This part is the front half of the outer housing of an automatic screwdriver spindle and joins its mounting flange to the motor's mount; 1,200 are needed a year. Measured from the seat in the flange where it ends, the flange has an internal M33 × 0.75 thread from 1.6 to 10 mm, the mount has an external M31 × 0.75 thread from 91 mm on, and a second housing tube of 33 mm outside butts against it at 99 mm. Screw heads and a lead inside reach out to a radius of 14.85 mm, the surroundings leave 40 mm across, and a person may lean on the housing with 100 N from the side, 199 mm behind the seat, in a dry factory where the outside is handled daily and static has to run off through the joints.

The side load bends the tube most where it leaves the flange. I turn it from aluminium 6061-T6 bar, 33 mm outside to match its neighbour and 30.2 mm inside, which clears the lead by 0.25 mm and leaves a wall of 1.4 mm.

The front end carries the M33 thread on its outside, and the rear end is bored for M31. Each thread ends in a 1.6 mm relief, so that the threading tool can run out. These grooves are the thin places: 0.85 mm of wall at the front, 0.9 mm at the rear. At the front groove the moment is 100 N × 191 mm = 19.1 N m, and the section modulus of a 31.9 by 30.2 mm ring is 627 mm³. That gives 30 MPa, far below the alloy's yield of about 275 MPa.

The outside is anodised black against handling. The threads are masked, so that they also conduct to earth.

CAD program (build123d, mm):

```python
"""Front tube."""

import math
from build123d import *

CHAMFER = 0.3
FINE_RELIEF = 1.6
RELIEF_UNDER, RELIEF_OVER = 1.1, 0.2  # a relief's diameter against an outer and an inner thread's
TUBE_D, TUBE_BORE = 33, 30.2
SEAM_Z = 186
FLANGE_Z = 77
FLANGE_L = 20
FLANGE_SEAT = 10
JOINT_D, JOINT_L = 31, 8  # M31 x 0.75 on the motor's mount: this tube screws onto it, and the second tube, on the same thread, locks it
JOINT_DEPTH = JOINT_L + 2.5
FRONT_TUBE_Z = FLANGE_Z + FLANGE_SEAT
FRONT_TUBE_L = SEAM_Z - FRONT_TUBE_Z
FRONT_TUBE_OUTSIDE = [(TUBE_D, FRONT_TUBE_L, 0.45)]
FRONT_TUBE_BORE = [(TUBE_BORE, FRONT_TUBE_L - JOINT_DEPTH), (JOINT_D, FRONT_TUBE_L, 0.15)]
FRONT_TUBE_RUNOUT = (TUBE_D - RELIEF_UNDER, FLANGE_L - FLANGE_SEAT - FINE_RELIEF, FLANGE_L - FLANGE_SEAT)
FRONT_TUBE_RELIEF = (JOINT_D + RELIEF_OVER, FRONT_TUBE_L - JOINT_DEPTH, FRONT_TUBE_L - JOINT_DEPTH + FINE_RELIEF)


def contour(steps, inside=False):
    """The corners (diameter, z) of a stepped outside or bore, with a chamfer on each edge that stands out."""
    way, points, start = -1 if inside else 1, [], 0
    for k, (d, end, *own) in enumerate(steps):
        rises = [way * (d - steps[j][0]) / 2 if 0 <= j < len(steps) else math.inf for j in (k - 1, k + 1)]
        first, last = (max(0, min(own[0] if own else CHAMFER, rise)) for rise in rises)
        first, lead = (rises[0], rises[0] / math.tan(math.radians(own[1]))) if own[1:] else (first, first)
        points += [(d - 2 * way * first, start), (d, start + lead), (d, end - last), (d - 2 * way * last, end)]
        start = end
    points = [(round(d, 4), round(z, 4)) for d, z in points]
    points = [p for k, p in enumerate(points) if k == 0 or p != points[k - 1]]
    return [p for k, p in enumerate(points) if not (0 < k < len(points) - 1 and points[k - 1][0] == p[0] == points[k + 1][0])]


def half_section(outside, bore=None, grooves=(), recesses=()):
    """The sketch of a turned piece, with grooves in its outside and recesses in its bore."""
    inner = contour(bore, True) if bore else [(0, 0), (0, outside[-1][1])]
    with BuildSketch(Plane.XZ) as section:
        with BuildLine():
            Polyline([(d / 2, z) for d, z in contour(outside) + inner[::-1]], close=True)
        make_face()
        for cuts, side in ((grooves, Align.MIN), (recesses, Align.MAX)):
            for d, start, end in cuts:
                with Locations((d / 2, start)):
                    Rectangle(d / 2, end - start, align=(side, Align.MIN), mode=Mode.SUBTRACT)
    return section.sketch


with BuildPart() as tube:
    revolve(half_section(FRONT_TUBE_OUTSIDE, FRONT_TUBE_BORE, [FRONT_TUBE_RUNOUT], [FRONT_TUBE_RELIEF]), Axis.Z)

result = tube.part
```
